Dust must be kept out of a steel junction box by a seal between its rim and its flat lid.

Measured from the centre of the box:

- Rim outside: 400 × 300 mm. The two long walls are 2 mm thick, the two short ones 5 mm.
- The lid's turned-down lips leave 403 × 303 mm inside.
- Four lid supports stand against the inside of the short walls, 70 mm to each side of the middle. Each is 30 mm long and 24 mm wide, and its top is 2 mm above the rim. The lid is screwed down onto them.
- Clearance in the screw holes lets the lid shift by 0.8 mm.
- The seal is glued to the lid and stays on it when the lid comes off.
- Dry hall, no water jets.
- Yearly need: 10.

The supports stop the lid 2 mm above the rim, so a 3 mm foam sheet is squeezed by a third. One closed frame, cut from sheet, has no joints to leak.

The outline is 399 × 299 mm and drops inside the lid's lips with 2 mm to spare on each side. The strip is 14 mm wide, which gives the glue a broad area and keeps the frame from flopping while it is laid. Four notches, 32 mm long, pass round the lid supports with 1 mm to spare at each end and toward the short wall. Beside them a 3.5 mm strip remains, lying on the 5 mm wall. With only 0.5 mm to spare toward that wall, a lid shifted by 0.8 mm would lay 0.3 mm of foam on the two supports at one end, where it is pinched under the lid. With 1 mm, 0.2 mm stays clear with the lid shifted fully.

The long walls are the weak place. The foam covers 1.5 mm of their 2 mm edge with the lid centred, and 0.7 mm with the lid shifted fully. That is enough for a dust seal only.

The part in OpenSCAD (millimetres):

```openscad
// Lid gasket.

$fn = 96;

BOX = [400, 300, 200];
BOX_END_T = 5;
LID_TAB = [24, 30, 8];
LID_SCREW_Y = [-70, 70];  // the lid is drawn down on four tabs
GASKET_W = 14;
GASKET_T = 3;
GASKET_X = (BOX[0] - 1) / 2 - GASKET_W;
GASKET_Y = (BOX[1] - 1) / 2 - GASKET_W;
GASKET_NOTCH = BOX[0] / 2 - BOX_END_T + 1;
eps = 0.01;

module rectangle(w, h, r) {
    offset(r) offset(delta = -r) square([w, h], center = true);
}

module gasket_opening() {
    rectangle(2 * GASKET_X, 2 * GASKET_Y, 3);
    // each pair of notches clears the tabs at both ends
    for (y = LID_SCREW_Y)
        translate([0, y])
            square([2 * GASKET_NOTCH, LID_TAB[1] + 2], center = true);
}

difference() {
    linear_extrude(GASKET_T)
        rectangle(BOX[0] - 1, BOX[1] - 1, 3);
    translate([0, 0, -eps])
        linear_extrude(GASKET_T + 2 * eps)
            gasket_opening();
}
```
